We need a seal between the body and the spray head of a paint spray gun. Two air streams cross that joint and must not mix or escape.

The seal lies in a round recess in the body, 37.5 mm across and 1.0 mm deep. The recess has one flat, 16.5 mm from the centre at 225°, with corners rounded to 8 mm. The spray head's flat face lands on the metal round the recess and closes it.

From the centre, in y/z: the atomising port at 10/7.5 is 5.2 mm in the body and 7 mm in the head. The fan port at -13.5/6.5 is 4.4 mm and 4 mm. An M12 nozzle passes through the centre and a 2.5 mm pin at 0/-15.

Air is at 2 bar in use and 12 bar at worst, with solvent vapour, at 0 to 40 °C. The seal comes out at service and must not go back wrongly. 20,000 a year.

The metal faces meet, so the seal always has exactly 1.0 mm of height. Squeezing a whole disc by a fixed amount would take a large force, so only two narrow rings do the sealing.

The disc is 0.8 mm thick and lies loose. Round each air port stands a bead, 0.9 mm wide at the root and 0.3 mm at the crest. It reaches 1.15 mm, so the head crushes it by 0.15 mm. The beads have mean diameters of 8.1 and 5.6 mm, and their crests clear the ports on both sides.

HDPE resists solvents, yields enough at the crest and moulds in one shot. The outline follows the recess 0.5 mm inside it, which leaves room for the gate's stub. The flat allows only one rotation, and if the disc is turned over, its pin hole misses the pin. The holes for nozzle and pin have 0.1 mm of play all round.

CAD program (CadQuery, mm):

```python
"""Head seal. Its x and y are the brief's y and z; z = 0 lies on the recess's floor, and the beads point to the spray head."""

import math

import cadquery as cq

NOZZLE_THREAD = (12, 1)
PLAY = 0.1
GATE_ROOM = 0.5
BEAD = (0.9, 0.3)
CRUSH = 0.15
RECESS_D, RECESS, KEY_R, KEY_ANGLE, KEY_BLEND = 37.5, 1, 16.5, 225, 8
ATOM_PORT = (10, 7.5)
ATOM_DRILL = (5.2, 48, 118)
HORN_PORT = (-13.5, 6.5)
HORN_DRILL = (4.4, 40.5, 118)
PIN_PORT = (0, -15)
PIN_D = 2.5
GASKET_T = 0.8
ATOM_HOLE_D = 7


def bead(d, crest_z):
    """A narrow ring that stands on a gasket and is crushed to seal."""
    foot, crest = BEAD
    return (
        cq.Workplane("XZ")
        .polyline([
            ((d - foot) / 2, GASKET_T),
            ((d + foot) / 2, GASKET_T),
            ((d + crest) / 2, crest_z),
            ((d - crest) / 2, crest_z),
        ])
        .close()
        .revolve(360, (0, 0, 0), (0, 1, 0))
    )


def keyed_disc(thickness, inset=0):
    """The head seal's recess: a flat beside the pin lets the seal in one way round only"""
    r, flat = RECESS_D / 2 - inset, KEY_R - inset
    half = math.sqrt(r**2 - flat**2)
    return (
        cq.Workplane("XY")
        .moveTo(flat, half)
        .threePointArc((-r, 0), (flat, -half))
        .close()
        .extrude(thickness)
        .edges("|Z")
        .fillet(KEY_BLEND - inset)
        .rotate((0, 0, 0), (0, 0, 1), KEY_ANGLE)
    )


seal = keyed_disc(GASKET_T, GATE_ROOM)
for place, d in (((0, 0), NOZZLE_THREAD[0]), (ATOM_PORT, ATOM_DRILL[0] + PLAY), (HORN_PORT, HORN_DRILL[0]), (PIN_PORT, PIN_D)):
    seal = seal.cut(cq.Workplane("XY").moveTo(*place).circle(d / 2 + PLAY).extrude(GASKET_T))
for port, d in ((ATOM_PORT, ATOM_HOLE_D), (HORN_PORT, HORN_DRILL[0] + PLAY)):
    seal = seal.union(bead(d + BEAD[0] + 2 * PLAY, RECESS + CRUSH).translate((*port, 0)))

result = seal
```
